A helicopter's tail boom passes between two flat frame plates and must be gripped there without denting its thin wall. Two identical pieces, one on each side, do the job. Datum: the boom's axis, midway along the grip.

- Boom: aluminium tube, 22.225 mm outside, 0.9 mm wall.
- Plates: inner faces 16 mm each side of the axis. M3 bolts cross both plates 12 mm fore and aft of the datum, 14.5 mm above and below it.
- Tightening the bolts must squeeze the tube.
- Worst load: 30 N sideways at the tail, 964 mm behind the datum. Assume no help from other supports.
- The boom is sometimes pulled out and pushed back on site.
- 80 pieces a year.

A thin tube wants support over a broad area by something softer than itself. Nylon printed from powder gives that, and needs no mould for 80 pieces a year.

Each piece is a 40 × 40 mm block that fills the space from plate to tube, with half the tube's bore in its inner face. It stops 0.4 mm short of the middle, so a pair leaves a 0.8 mm gap and the bolts press on the tube, not block on block.

The tail load makes 29 N m at the clamp. Spread over the 40 mm length, it presses the nylon with about 5 MPa at the ends, which is low for PA12. The bolt holes are 3.4 mm and leave 1.7 mm of wall to the bore. Chamfers of 0.8 mm at both ends of the bore guide the boom back in and keep a sharp edge off the tube.

The part in build123d (millimetres):

```python
"""Boom clamp."""

from build123d import *

UP = Vector(0, 0, 1)
AFT = Vector(1, 0, 0)
SIDES = (-1, 1)
CUT = Mode.SUBTRACT
CLEAR = {2: 2.4, 3: 3.4, 4: 4.5, 5: 5.5, 6: 6.6}
UPPER_IN = 16
BOOM_D = 22.225
BOOM_CLAMP = 40
BOOM_BOLTS = (12, 14.5)


def turn(profile, at=(0, 0, 0), along=UP, mode=Mode.ADD):
    """Revolves a profile of (radius, z) about an axis."""
    frame = Plane(at, z_dir=along)
    with BuildSketch(Plane(at, x_dir=frame.x_dir, z_dir=-frame.y_dir)) as section:
        Polygon(*profile, align=None)
    revolve(section.sketch, Axis(at, along), mode=mode)


def peg(at, along, d, length, mode=Mode.ADD):
    add(Solid.make_cylinder(d / 2, length, Plane(at, z_dir=along)), mode=mode)


def block(xs, ys, zs, mode=Mode.ADD):
    low, size = [min(span) for span in (xs, ys, zs)], [abs(span[1] - span[0]) for span in (xs, ys, zs)]
    add(Solid.make_box(*size, Plane(low)), mode=mode)


def drill(at, along, d, depth):
    peg(at, along, d, depth, CUT)


def corners(half_x, half_y):
    return [(i * half_x, j * half_y) for i in SIDES for j in SIDES]


with BuildPart() as clamp:
    with BuildSketch(Plane.XZ):
        RectangleRounded(BOOM_CLAMP, BOOM_CLAMP, 3)
        with Locations(*corners(*BOOM_BOLTS)):
            Circle(CLEAR[3] / 2, mode=CUT)
    extrude(amount=-UPPER_IN)
    block((-30, 30), (0, 0.4), (-30, 30), CUT)
    drill((-30, 0, 0), AFT, BOOM_D, 60)
    for end in SIDES:
        turn([(0, 0), (BOOM_D / 2 + 0.8, 0), (BOOM_D / 2, 0.8), (0, 0.8)], (end * BOOM_CLAMP / 2, 0, 0), (-end, 0, 0), CUT)

result = clamp.part
```
